Two shafts in a robot arm meet end to end and have to turn together, yet part by a straight pull when the wrist is taken off. Both end in the same involute spline: 19 mm nominal, module 1, 17 teeth, 20° pressure angle, 22 mm long. Taking the rear end of the rear shaft's spline as datum, that shaft ends at 22 and the front one starts at 24. The joining piece must stay on the rear shaft during the pull. It works inside a 30 mm bore that turns at a different speed, so it may not touch the wall. The peak torque is 63 N m, reversing, and clean air surrounds it. We build 300 arms a year with one joint each.

The bore leaves room for little more than a sleeve. At 27 mm outside it keeps 1.5 mm clear all round, and 46 mm of length covers both splines and the 2 mm gap between the shafts. That gap takes up length errors.

One spline is broached right through, so both ends line up without any indexing. It has 0.03 mm of play at each flank, which lets the front shaft slide in by hand. If all 17 teeth share the load, the flanks bear about 13 MPa. The tube outside the teeth sees about 22 MPa in torsion, before the pin hole. 42CrMo4 is ample for both and stands up to the reversals.

A 3 mm cross pin, 16 mm from the rear end, holds the piece on the rear shaft. It is 26 long, so it stays below the surface. It is meant only to hold. Tight in both pieces, it would take torque before the flanks bear. Alone at the peak it would carry 63 N m across 19 mm, or 3.3 kN at each end, which is about 470 MPa in shear. An unhardened pin yields well below that, and the reversals would work it until it breaks and no longer holds the piece in the pull. So the hole in the coupling is 3.5 mm, and the pin sits tight in the rear shaft's 3 mm hole alone, set with retaining compound. The flanks' play of 0.03 mm, 8 mm from the axis, grows to 0.05 mm at the pin's ends, 13 mm out. The pin has 0.25 mm on each side there, which leaves 0.2 mm for errors in the holes, and the flanks bear before it touches the coupling; a test at the peak has to show that it survives. Chamfers of 1 mm lead the splines in.

The model, in FreeCAD:

```python
"""Spline coupling."""

import math

import FreeCAD as App
import Part
from FreeCAD import Vector


def polar(radius, angle):
    return Vector(radius * math.cos(math.radians(angle)), radius * math.sin(math.radians(angle)), 0)


PRESSURE_ANGLE = 20
BACKLASH = 0.08  # off the thickness of each tooth of the shafts' splines
SPLINE_MODULE = 1
HUB_PLAY = 0.03
SPLINE_PLAY = 0.03  # room for hardening, at each flank
SPINDLE_SPLINE = 19
SPLINE_TEETH = SPINDLE_SPLINE // SPLINE_MODULE - 2
SPLINE_BORE = SPINDLE_SPLINE - 3 * SPLINE_MODULE
SPLINE_LENGTH = 22
SPLINE_FLOAT = 2
COUPLING_D, COUPLING_LENGTH, COUPLING_PIN_D, COUPLING_PIN_AT = 27, 2 * SPLINE_LENGTH + SPLINE_FLOAT, 3, 16  # the pin only keeps it on the rear shaft
PIN_PLAY = 0.5  # on the diameter, in the coupling alone: the flanks bear before the pin does
CHAMFER = 1


def turned_sleeve(inner, outer, length, chamfer):
    """Revolves a half section with chamfered corners about Z."""
    section = [
        (inner + chamfer, 0),
        (outer - chamfer, 0),
        (outer, chamfer),
        (outer, length - chamfer),
        (outer - chamfer, length),
        (inner + chamfer, length),
        (inner, length - chamfer),
        (inner, chamfer),
    ]
    points = [Vector(r, 0, z) for r, z in section]
    face = Part.Face(Part.makePolygon(points + points[:1]))
    return face.revolve(Vector(0, 0, 0), Vector(0, 0, 1), 360)


def half_tooth(module, teeth, radius):
    """Half the angle that an involute tooth covers at a radius."""
    pitch = module * teeth / 2
    base = pitch * math.cos(math.radians(PRESSURE_ANGLE))

    def involute(r):
        roll = math.acos(min(base / r, 1))
        return math.tan(roll) - roll

    return math.degrees((math.pi * module / 2 - BACKLASH) / (2 * pitch) + involute(pitch) - involute(radius))


def spline_bore(d, module, teeth, bore):
    """The opening of a hub that slides on a spline."""
    base = module * teeth / 2 * math.cos(math.radians(PRESSURE_ANGLE))
    radii = (bore / 2, d / 2 - 0.75 * module, (d + HUB_PLAY) / 2 + 0.01)
    play = math.degrees(SPLINE_PLAY / base)
    flanks = []
    for k in range(teeth):
        for side in (-1, 1):
            flanks.append([
                polar(r, 360 * k / teeth + side * (half_tooth(module, teeth, r) + play))
                for r in radii[::-side]
            ])
    edges = []
    for flank, following in zip(flanks, flanks[1:] + flanks[:1]):
        edges.append(Part.Arc(*flank).toShape())
        edges.append(Part.makeLine(flank[-1], following[0]))
    return Part.Face(Part.Wire(edges))


coupling = turned_sleeve(SPLINE_BORE / 2, COUPLING_D / 2, COUPLING_LENGTH, CHAMFER)

opening = spline_bore(SPINDLE_SPLINE, SPLINE_MODULE, SPLINE_TEETH, SPLINE_BORE)
coupling = coupling.cut(opening.extrude(Vector(0, 0, COUPLING_LENGTH)))

pin_hole = Part.makeCylinder(
    (COUPLING_PIN_D + PIN_PLAY) / 2,
    COUPLING_D + 2,
    Vector(COUPLING_D / 2 + 1, 0, COUPLING_PIN_AT),
    Vector(-1, 0, 0),
)
coupling = coupling.cut(pin_hole)

result = coupling
Part.show(result)
```
